The pilot's camera sits at the nose of a small racing quadcopter and is tilted by hand. Datum: under the pivot, level with the chassis plate's top; y forward, z up.

- Camera: 14 mm wide and high, 10 mm deep, its pivot in the middle, with M2 threads 3 mm deep in both sides. Its lead leaves at the back, near the top.
- Pivot 5.5 mm above the plate.
- M2 x 5 pivot screws, each with a 5 mm wave washer, 0.5 mm thick when squeezed.
- Tilt from level to at least 30 degrees up, with a stop at both ends.
- The plate is 3 mm thick and ends at y = -8.5. Two 2.2 x 9.5 mm tapping screws come up through it at (±5.5, -11.3).
- Guard rings pass close on both sides above z = 10.
- Sun and nose-first crashes.
- 200 a year.

A block on the plate carries two cheeks, 1.8 mm thick, with the camera between them. The block's front has two faces: an upright one stops the camera's back at level, a sloping one at 35 degrees.

Printed widths scatter, and a stiff fork would either pinch the camera or leave it loose. The cheeks therefore stand 14.4 mm apart and touch the camera only at a bevelled 5 mm boss round each pivot. Slits 3 mm deep in the block let them spring, so the washers set the friction.

Washer, cheek and boss take 2.5 mm of the pivot screw and leave 2.5 mm for the 3 mm thread. The tapping screws reach 6.5 mm into the 7.6 mm block. A groove along its top frees the lead at full tilt, and the cheeks end at 8.7 mm, below the rings.

The mount prints on its foot without supports. ASA stands the sun.

CAD program (build123d, mm):

```python
"""Camera mount. Its origin lies ahead of the bottom plate, level with its top, under the pivot. The block's two front faces stop the camera's back."""

from math import hypot, radians, tan
from build123d import *

UP = (Align.CENTER, Align.CENTER, Align.MIN)
MOUNT_HOLE_X = 5.5
MOUNT_HOLE_Y = 38.7
M2_CLEAR = 2.2
CAMERA_W, CAMERA_DEEP, CAMERA_Y, CAMERA_Z, CAMERA_TILT = 14, 10, 50, 5.5, 35
WAVE_D = 5
MOUNT_FROM, MOUNT_H, MOUNT_PILOT_D, MOUNT_GROOVE_W, MOUNT_GROOVE_Z = 36.4, 7.6, 1.9, 4, 4.5
CHEEK_PLAY, PIVOT_BOSS_D = 0.2, WAVE_D  # the cheeks stand clear of the camera, and lie on it only with a boss behind each washer
CHEEK_X, CHEEK_T, CHEEK_R = CAMERA_W / 2 + CHEEK_PLAY, 1.8, 3.2
CHEEK_SLIT_W, CHEEK_SLIT_L = 1.2, 3  # slits in the block let the cheeks spring 0.2 either way


def near(things, x, y):
    return min(things, key=lambda v: hypot(v.X - x, v.Y - y))


back, rear = -CAMERA_DEEP / 2, MOUNT_FROM - CAMERA_Y
knee = CAMERA_Z + back * tan(radians(CAMERA_TILT / 2))
with BuildPart() as mount:
    with BuildSketch(Plane.YZ):
        Polygon((rear, 0), (back, 0), (back, knee), (back - (MOUNT_H - knee) * tan(radians(CAMERA_TILT)), MOUNT_H), (rear, MOUNT_H), align=None)
    extrude(amount=CHEEK_X, both=True)
    with Locations((0, 0, MOUNT_GROOVE_Z)):  # room for the camera's lead at full tilt
        Box(MOUNT_GROOVE_W, -2 * rear, MOUNT_H, align=UP, mode=Mode.SUBTRACT)
    with BuildSketch():
        with Locations(*[(side * (CHEEK_X - CHEEK_SLIT_W / 2), back) for side in (-1, 1)]):
            SlotOverall(2 * CHEEK_SLIT_L, CHEEK_SLIT_W, rotation=90)
    extrude(amount=MOUNT_H, mode=Mode.SUBTRACT)
    for x in (CHEEK_X, -CHEEK_X - CHEEK_T):
        with BuildSketch(Plane.YZ.offset(x)) as cheek:
            top = CAMERA_Z + CHEEK_R
            Polygon((rear, 0), (CHEEK_R / 2, 0), (CHEEK_R, CHEEK_R / 2), (CHEEK_R, top), (back, top), (rear, MOUNT_H), align=None)
            fillet(near(cheek.vertices(), CHEEK_R, top), CHEEK_R)
            with Locations((0, CAMERA_Z)):
                Circle(M2_CLEAR / 2, mode=Mode.SUBTRACT)
        extrude(amount=CHEEK_T)
    with Locations(*[Plane((side * CHEEK_X, 0, CAMERA_Z), z_dir=(-side, 0, 0)) for side in (-1, 1)]):  # bevelled, to lead the camera in
        Cone(PIVOT_BOSS_D / 2 + CHEEK_PLAY, PIVOT_BOSS_D / 2, CHEEK_PLAY, align=UP)
        Cylinder(M2_CLEAR / 2, CHEEK_PLAY, align=UP, mode=Mode.SUBTRACT)
    with Locations(*[(side * MOUNT_HOLE_X, MOUNT_HOLE_Y - CAMERA_Y) for side in (-1, 1)]):
        Hole(MOUNT_PILOT_D / 2)

result = mount.part
```
